We need the right half of the housing that covers the electronics in the small of an exoskeleton wearer's back. Datum: the upper cross rod's axis on the midplane; x forward, y up, z right.

- Two 25 mm rods leave sideways at (0, 0) and (32, -79). A 25 mm spine rises at x = 43, z = 0.
- The central frame's side is at z = 16. Its rear edge lies 0.3 mm inside the shell's wall, and the rods' two M5 set screws enter it there at z = 0. Six M3 standoffs on it end at z = 38, at (22, 89), (22, 68), (2, 36), (32, 49), (57, 49) and (-7, -42).
- Board and leads reach z = 34.
- A 16 mm stop button sits at (46, 83).
- The waist belt lies on the front at x = 70, with M4 screws at y = -2 and -28, z = 20.
- A 5 mm cable leaves the front through a 9 × 25 mm upright grommet at y = 30, z = 27.
- The trunk leans 10° forward, and y with it. The battery tray lies level and closes the underside: it meets the shell at y = -94 in front (x = 70) and at y = -104 behind (x = 16).

The frame carries the payload. Rain and sweat; 100 a year.

The shell carries no payload, but the belt pulls on it and the stop button is pressed against it, so I want a stiff wall that takes threads. I mill it from 6061 plate and anodise it; 100 a year doesn't pay for a die-casting tool.

The walls are 4 mm. That gives the two M4 belt screws nearly six turns of thread and leaves room for the M3 countersinks. The outer face stands at z = 42, so the inner face rests on the standoffs at 38 and clears the leads by 4 mm.

The back is humped, and its rounded corners leave at least 6 mm radius inside, so a 12 mm cutter can hollow it from the open side. The underside stays open for the tray. Rod and spine holes are 25.5 mm, so the shell slides over the tubes without loading them. A notch 11 mm deep from the midplane opens the rear wall over the frame's set screws. The frame stands behind it and reaches 5 mm past its edge; a bead of silicone closes the notch, the seam at the midplane and the gaps round the tubes. The outer rim has a 2.5 mm chamfer.

CAD program (CadQuery, mm):

```python
"""Right shell."""

import math
import cadquery as cq

LEAN = 10  # the trunk leans forward
CLEARANCE = {2: 2.2, 2.5: 2.9, 3: 3.4, 4: 4.5, 5: 5.5}
TUBE_D = 25
LOWER_ROD = (32, -79)
LUMBAR_W, LUMBAR_WALL, LUMBAR_EDGE = 84, 4, 2.5
LUMBAR_FRONT, LUMBAR_TOP = 70, 105
LUMBAR_BACK = [(10, LUMBAR_TOP, 10), (10, 58, 10), (-26, 21, 12), (-26, -40, 14)]  # the hump: corner and its radius
LUMBAR_HEEL = 16  # where the hump meets the tray
TRAY_DROP = 105  # the tray lies level, so far under the upper rod
GROOVE_W, GROOVE_TOP = 22, 97
SHELL_SCREWS = [(22, 89), (22, 68), (2, 36), (32, 49), (57, 49), (-7, -42)]
STOP_BUTTON = (46, 83)
STOP_BUTTON_D = 16
SPINE_X = 43
OUTLET = (30, 27)
OUTLET_SLOT = (9, 16)
BELT_Y = -15
BELT_SCREWS = (40, 26)


def on_tray(x):
    """The height of the level tray in the leaning housing."""
    return (x * math.sin(math.radians(LEAN)) - TRAY_DROP) / math.cos(math.radians(LEAN))


RODS = [(0, 0), LOWER_ROD]


def lumbar_block(height):
    """The housing's side view as a solid block that runs on below the tray."""
    corners = [(LUMBAR_FRONT, LUMBAR_TOP, 10), *LUMBAR_BACK]
    x, y, _ = LUMBAR_BACK[-1]
    low_x = x + 1.3 * (LUMBAR_HEEL - x)
    low_y = y + 1.3 * (on_tray(LUMBAR_HEEL) - y)
    points = [(LUMBAR_FRONT, low_y), *[c[:2] for c in corners], (low_x, low_y)]
    block = cq.Workplane("XY").polyline(points).close().extrude(height)
    for x, y, r in corners:
        block = block.edges(cq.selectors.NearestToPointSelector((x, y, height / 2))).fillet(r)
    return block


def lumbar_shell(side_hole, d):
    half = LUMBAR_W / 2
    shell = lumbar_block(half).faces("<Z").shell(-LUMBAR_WALL)
    shell = shell.faces(">Z").edges().chamfer(LUMBAR_EDGE)

    # open bottom, level with the tray
    below_tray = (
        cq.Workplane("XY")
        .polyline([(-40, on_tray(-40)), (-40, -140), (80, -140), (80, on_tray(80))])
        .close()
        .extrude(half)
    )
    groove = cq.Workplane("XY").box(75, GROOVE_TOP + 120, GROOVE_W / 2, centered=False).translate((-40, -120, 0))
    shell = shell.cut(below_tray).cut(groove)

    # side face: rods, screws and the side hole
    shell = (
        shell.faces(">Z").workplane(origin=(0, 0, 0))
        .pushPoints(RODS).circle((TUBE_D + 0.5) / 2).cutBlind(-LUMBAR_WALL)
    )
    shell = (
        shell.faces(">Z").workplane(origin=(0, 0, 0))
        .pushPoints(SHELL_SCREWS).cskHole(CLEARANCE[3], 2 * 1.12 * 3, 90, depth=LUMBAR_WALL)
    )
    shell = (
        shell.faces(">Z").workplane(origin=(0, 0, 0))
        .pushPoints([side_hole]).circle(d / 2).cutBlind(-LUMBAR_WALL)
    )

    # top: spine tube
    spine = (
        cq.Workplane("XZ", origin=(SPINE_X, LUMBAR_TOP, 0))
        .circle((TUBE_D + 0.5) / 2)
        .extrude(LUMBAR_WALL)
    )

    # front: belt screws and outlet
    front = cq.Workplane("YZ", origin=(LUMBAR_FRONT - LUMBAR_WALL, 0, 0))
    belt_holes = (
        front.pushPoints([(BELT_Y + j * BELT_SCREWS[1] / 2, BELT_SCREWS[0] / 2) for j in (1, -1)])
        .circle(4 / 2)
        .extrude(LUMBAR_WALL)
    )
    outlet = (
        cq.Workplane("YZ", origin=(LUMBAR_FRONT - LUMBAR_WALL, 0, 0))
        .center(*OUTLET)
        .slot2D(OUTLET_SLOT[1] + OUTLET_SLOT[0], OUTLET_SLOT[0])
        .extrude(LUMBAR_WALL)
    )
    return shell.cut(spine).cut(belt_holes).cut(outlet)


def make_right_shell():
    return lumbar_shell(STOP_BUTTON, STOP_BUTTON_D + 0.5)


result = make_right_shell()
```
